- Holds a pair of half shells, front and back, at a fixed distance from a robot's steel frame.
- Six per robot, 360 a year: four stand out sideways from a tube 30 deep, two hang under a beam.
- Datum: the frame's face, which the tab starts from.
- One M4 screw, 54 mm out, clamps both shells through the tab.
- The shells' bosses are Ø13 and leave 3 mm between them.
- The hanging pair passes a window 18 mm deep, fore and aft; there the screw line is 40 mm from the middle of a window 120 mm wide.
- The welded frame and the shells may disagree by half a millimetre.
- Load: a push of 60 N fore or aft at the screw. Dry, indoors.

The shells leave a 3 mm gap, so the tab is 3 mm steel plate, laser cut, and welds straight to the frame.

A push of 60 N at 54 mm bends it the weak way with 3.2 N m. At the root, 20 mm wide, the modulus is 20 x 3² / 6 = 30 mm³, and the stress 108 MPa: under half the yield. At 9 mm width it would reach the yield.

The 20 mm width also covers the 13 mm bosses with room to spare. The tab runs 10 mm past the screw, and its outer corners are rounded to 8 mm.

The hole is 5.5 mm for an M4 screw. That leaves 0.75 mm all round for errors of the weldment, and the clamped bosses then hold by friction.

CAD program (FreeCAD, mm):

```python
"""Waist tab."""

import FreeCAD as App
import Part
from FreeCAD import Vector

CLEAR = {3: 3.4, 4: 4.5, 5: 5.5, 6: 6.6, 8: 9}  # clearance holes, ISO 273 medium
TAB_T, TAB_W, TAB_END = 3, 20, 10
WAIST_TAB_L = 54
reach = WAIST_TAB_L

tab = Part.makeBox(reach + TAB_END, TAB_W, TAB_T, Vector(0, -TAB_W / 2, -TAB_T / 2))
corners = [
    e for e in tab.Edges
    if e.CenterOfMass.x > reach + TAB_END - 0.01 and abs(e.CenterOfMass.z) < 0.01
]
tab = tab.makeFillet(8, corners)
tab = tab.cut(Part.makeCylinder(CLEAR[5] / 2, TAB_T + 2, Vector(reach, 0, -TAB_T / 2 - 1)))

result = tab
Part.show(result)
```
